- Closes the underside of a walk-behind lifting machine's tail and holds the lower end of its upright steering tube.
- Datum: the steering axis, and the level on which the tail's two side plates stand.
- Side plates: 10 mm thick, 100 mm apart inside, standing on this part.
- Ahead: a cross wall's face at 300 mm, its top at the datum level. Behind: an end plate's inner face at 240 mm.
- Steering tube: 98 mm outside, passing through and held here. A deck holds it again about 290 mm higher.
- Load: the rear tyres can push sideways with 5 kN at the floor, 460 mm below.
- Two ballast blocks, 26 and 17 kg, stand on it between the side plates. More ballast lies flat against the side plates' outer faces.
- Outdoor use. 100 a year.

The part ties two side plates, a wall and a tube together in one plane, so a flat plate does it: 10 mm S355, laser-cut to 540 × 120 mm and welded. Its width equals the side plates' outer faces. Seams there are dressed flush, because ballast has to lie flat against them.

The hole is 98.4 mm, which lets the tube slip through before welding. It leaves only 10.8 mm of plate on each side, but that strip lies directly under the side plates and is welded to them. The side force at this level is 5 × 752 / 292 = 13 kN, taking moments about the deck. It passes from the tube's weld into the keel, which carries it in its own plane to the cross wall ahead, with the side plates as its flanges.

With no bends and one hole, the plate needs no machining after cutting.

The model, in CadQuery:

```python
"""Keel plate. Its seams to the side plates are dressed flush, since the ballast lies against them.

y points forward, and the steering axis lies at y = -1150. z = 0 is the underside; the side plates stand on z = 10.
"""

import cadquery as cq

WHEELBASE = 1150
PLATE = 10
TUB_REAR = -850
SPINE_X = 50
TAIL_Y = -1400
STEER_TUBE_D = 98
BODY_X = SPINE_X + PLATE

length = TUB_REAR - (TAIL_Y + PLATE)

result = (
    cq.Workplane("XY")
    .center(0, TUB_REAR - length / 2)
    .rect(2 * BODY_X, length)
    .extrude(PLATE)
    .moveTo(0, -WHEELBASE - (TUB_REAR - length / 2))
    .circle((STEER_TUBE_D + 0.4) / 2)
    .cutThruAll()
)
```
